A small watch tray rests on the sill of a wall 6 mm thick, and two of these plates hang from its underside, one on either face of the wall. They stop the tray from tipping. The same piece must serve in both places: 40,000 a year for 20,000 trays.

Heights count from the sill, where the tray's underside lies. Each plate sits in a groove in the tray, 58 mm long, 6.2 mm wide and 6 mm deep. With plates of 6 mm the wall has 0.4 mm of play between them.

Inside the box, the floor's top is 28 mm below the sill. Against the wall it has a notch 59 mm wide, which reaches 10 mm in from the wall, with its bottom at 32 mm. The inner plate must enter the notch by at least 2 mm, to keep the tray from sliding along the sill, but must not stand on its bottom.

The worst load is 10 N on the tray, 60 mm out from the wall. The owner drops the tray in by hand.

Both places ask for the same outline, so one piece does: a 6 mm laminated bamboo board, 58 mm wide and 37 mm high, cut on a CNC router.

Of the height, 6 mm is glued into the tray and 31 mm hangs below the sill. The inner plate then enters the notch by 3 mm and stays 1 mm off its bottom, so the sill carries the weight. In the 59 mm notch it can shift 0.5 mm either way.

The load tips the tray with 10 x 60 = 600 N·mm. The outer plate's lower end presses on the wall about 30 mm below the sill, with 20 N. Where the plate leaves the tray, the stress is 600 / 348 mm³ = 1.7 MPa. The bamboo's strips must run up and down the plate: along them it bears many times that, across them only a few MPa.

The lower corners have a 3 mm radius and the free edges 1 mm, which helps the plates find the wall and the notch. The edge in the groove stays square.

The model, in FreeCAD:

```python
"""Tray plate. One bears on the outside of the wall, the other hooks behind it.

Drawn upside down: z = 0 is the edge in the tray's groove, 6 mm above the sill, and +z points down in use.
"""

import FreeCAD as App
import Part
from FreeCAD import Vector

BOARD = 6  # sanded to thickness within 0.1
EASE = 1  # radius on free edges
TRAY_W = 58
PLATE_H = 37
PLATE_R = 3

# An upright board about y = 0. Its free edges are rounded.
plate = Part.makeBox(TRAY_W, BOARD, PLATE_H, Vector(-TRAY_W / 2, -BOARD / 2, 0))

corners = [
    e
    for e in plate.Edges
    if abs(e.CenterOfMass.x) > TRAY_W / 2 - 0.01 and e.CenterOfMass.z > PLATE_H - 0.01
]
plate = plate.makeFillet(PLATE_R, corners)

free_edges = [
    e
    for e in plate.Edges
    if abs(e.CenterOfMass.y) > BOARD / 2 - 0.01 and e.CenterOfMass.z > 0.01
]
result = plate.makeFillet(EASE, free_edges)

Part.show(result)
```
